- Left side cover of a hoist's control box, holding switches and sockets; indoors, 200 a year.
- Datum: foot of the outer side. "In" is measured inwards from that side, fore and aft from its centreline.
- End plates 109 mm apart. Each has two M6 screws 10.9 mm in, 19 mm fore and aft; the top one also has an M6 clamp screw 16.8 mm in, on the centreline. The holes for the two screws are slotted 1.5 mm fore and aft, so that the cover can be pushed back until its front wall bears on the liner; the clamp screw's hole is a plain 6.6 mm.
- An inner liner wall stands 46.4 to 48.4 mm in, its front edge 32 mm forward. Its 16 mm wide foot, on the centreline, reaches out to 12.4 mm in.
- Front: three 16 mm switches 27.9 mm in, at heights 86.5, 49.5 and 23. The top one takes a 250 N push and twists to reset; its 1.5 mm lug reaches 9.5 mm above centre.
- Rear: three 16 mm sockets 24.4 mm in, at 87.5, 63.5 and 39.5.
- Outer side: a plugged 7/8 inch knockout on the centreline at 61.5.

The 250 N push decides the front wall. In 2 mm sheet, take a 40 mm strip. Held by the outer corner alone, it would see 250 × 25 / 26.7 = 234 MPa at the bend, which is S235's yield point. The wall therefore runs 52.6 mm in and rests on the liner's front edge. The worst place is then the switch hole, at about 175 MPa.

The clamp screw can keep the wall off the liner. Its plain hole lets the cover shift only (6.6 − 6) / 2 = 0.3 mm, against 0.75 + 0.3 = 1.05 mm at the slots. Where the cover must go back further than 0.3 mm, that screw won't enter, so its hole in the top plate must be slotted 1.5 mm too.

The shell is a folded channel, 68 mm deep and 109 mm high. Tabs at top and bottom carry clinch nuts in 8.7 mm holes, three above and two below, because 2 mm sheet is too thin to tap for M6. Slots 2 mm wide free the tabs from the corner bends. The lower tab is notched 19 mm wide round the liner's foot.

The rear wall ends 0.3 mm short of the liner. Switch and socket holes are 16.2 mm; the top one has a 1.7 mm keyway that takes the reset twist. The holes in the walls are laser cut before folding and those in the tabs drilled after it; then the shell is powder coated.

The part in CadQuery (millimetres):

```python
"""Left shell. x runs inwards from the outer side, y rearwards and z up from the foot; y = 0 lies 2 mm behind the centreline.

Heights such as STOP_Z count from 78.5 mm below the foot, and distances such as BUTTON_X outwards from a line 80.4 mm in.
"""

import cadquery as cq

BOX_Z = 75.5
BOX_TOP = 190.5
CLINCH_HOLE = {3: 4.2, 4: 5.4, 6: 8.7}  # for self-clinching nuts and standoffs
PLATE_T = 3
SHEET_T, BEND_R = 2, 2
CORNER_R = BEND_R + SHEET_T
SLIT_W, SLIT_L = 2, 6  # bend reliefs
SHELL_X, WINDOW_X = 80.4, 27.8
SHELL_Z = BOX_Z + PLATE_T
SHELL_H = BOX_TOP - PLATE_T - SHELL_Z
FRONT_Y, REAR_Y = -36, 32
MIDDLE_Y = (FRONT_Y + REAR_Y) / 2
TAB_L, TAB_W = 26, REAR_Y - FRONT_Y - 2 * (CORNER_R + SLIT_W)
TAB_NOTCH_W, TAB_NOTCH_X = 19, 69.5
SHELL_SCREWS = [(69.5, MIDDLE_Y - 19), (69.5, MIDDLE_Y + 19)]
CLAMP_SCREW_X = 63.6
LINER_X = 34
REAR_WINDOW_X = LINER_X + 0.3  # the rear walls close on the liner
PLUG_Z = 140
PLUG_HOLE = 22.2
BUTTON_X, STOP_Z, LIFT_Z, FLOAT_Z = 52.5, 165, 128, 101.5
PANEL_HOLE = 16.2
KEYWAY_W, KEYWAY_TO = 1.7, 17.9 - PANEL_HOLE / 2  # key recess to IEC 60947-5-1, which holds the stop switch against its reset twist
PORT_X = 56
PORT_ZS = (166, 142, 118)


def at(distance):
    return SHELL_X - distance


def round_bends(channel, axis):
    """Rounds the two bends of a channel along the axis, inside and outside."""
    for x, radius in ((SHEET_T, BEND_R), (0, CORNER_R)):
        channel = channel.edges(f"|{axis}").filter(lambda e: abs(e.Center().x - x) < 0.01).fillet(radius)
    return channel


LEFT_HOLES = {
    "front": [(BUTTON_X, z, PANEL_HOLE) for z in (STOP_Z, LIFT_Z, FLOAT_Z)],
    "rear": [(PORT_X, z, PANEL_HOLE) for z in PORT_ZS],
    "outer": [(MIDDLE_Y, PLUG_Z, PLUG_HOLE)],
}
TOP_TAB_NUTS = [*SHELL_SCREWS, (CLAMP_SCREW_X, MIDDLE_Y)]


def shell(holes):
    """A channel with a tab at each end. The origin lies at the foot of its outer face."""
    plan = [(at(WINDOW_X), FRONT_Y), (0, FRONT_Y), (0, REAR_Y), (at(REAR_WINDOW_X), REAR_Y), (at(REAR_WINDOW_X), REAR_Y - SHEET_T),
            (SHEET_T, REAR_Y - SHEET_T), (SHEET_T, FRONT_Y + SHEET_T), (at(WINDOW_X), FRONT_Y + SHEET_T)]
    tabs = [(TAB_L, 0), (0, 0), (0, SHELL_H), (TAB_L, SHELL_H), (TAB_L, SHELL_H - SHEET_T), (SHEET_T, SHELL_H - SHEET_T),
            (SHEET_T, SHEET_T), (TAB_L, SHEET_T)]
    walls = round_bends(cq.Workplane("XY").polyline(plan).close().extrude(SHELL_H), "Z")
    gap = cq.Workplane("XY").box(2 * CORNER_R, TAB_W, SHELL_H).translate((0, MIDDLE_Y, SHELL_H / 2))
    tabbed = round_bends(
        cq.Workplane("XZ", origin=(0, MIDDLE_Y, 0)).polyline(tabs).close().extrude(TAB_W / 2, both=True), "Y"
    )
    body = walls.cut(gap).union(tabbed)

    slits = (
        cq.Workplane("YZ", origin=(0, MIDDLE_Y, SHELL_H / 2))
        .rarray(TAB_W + SLIT_W, SHELL_H, 2, 2)
        .slot2D(2 * SLIT_L, SLIT_W, 90)
        .extrude(SHEET_T, both=True)
    )
    body = body.cut(slits)
    for y, z, diameter in holes["outer"]:
        body = body.cut(
            cq.Workplane("YZ").center(y, z - SHELL_Z).circle(diameter / 2).extrude(SHEET_T, both=True)
        )
    for wall, y in (("front", FRONT_Y), ("rear", REAR_Y)):
        for distance, z, diameter in holes[wall]:
            body = body.cut(
                cq.Workplane("XZ", origin=(at(distance), y, z - SHELL_Z))
                .circle(diameter / 2)
                .extrude(SHEET_T, both=True)
            )
    for z, nuts in ((0, SHELL_SCREWS), (SHELL_H - SHEET_T, TOP_TAB_NUTS)):
        body = body.cut(
            cq.Workplane("XY", origin=(0, 0, z))
            .pushPoints([(at(x), y) for x, y in nuts])
            .circle(CLINCH_HOLE[6] / 2)
            .extrude(SHEET_T)
        )
    notch = (
        cq.Workplane("XY")
        .box(TAB_L, TAB_NOTCH_W, SHEET_T, centered=(True, True, False))
        .edges("|Z")
        .fillet(BEND_R)
        .translate((at(TAB_NOTCH_X - TAB_L / 2), MIDDLE_Y, 0))
    )
    return body.cut(notch)


def stop_keyway():
    """It points up from the middle of the stop switch's hole."""
    return (
        cq.Workplane("XY")
        .box(KEYWAY_W, SHEET_T, KEYWAY_TO, centered=(True, False, False))
        .translate((at(BUTTON_X), FRONT_Y, STOP_Z - SHELL_Z))
    )


result = shell(LEFT_HOLES).cut(stop_keyway())
```
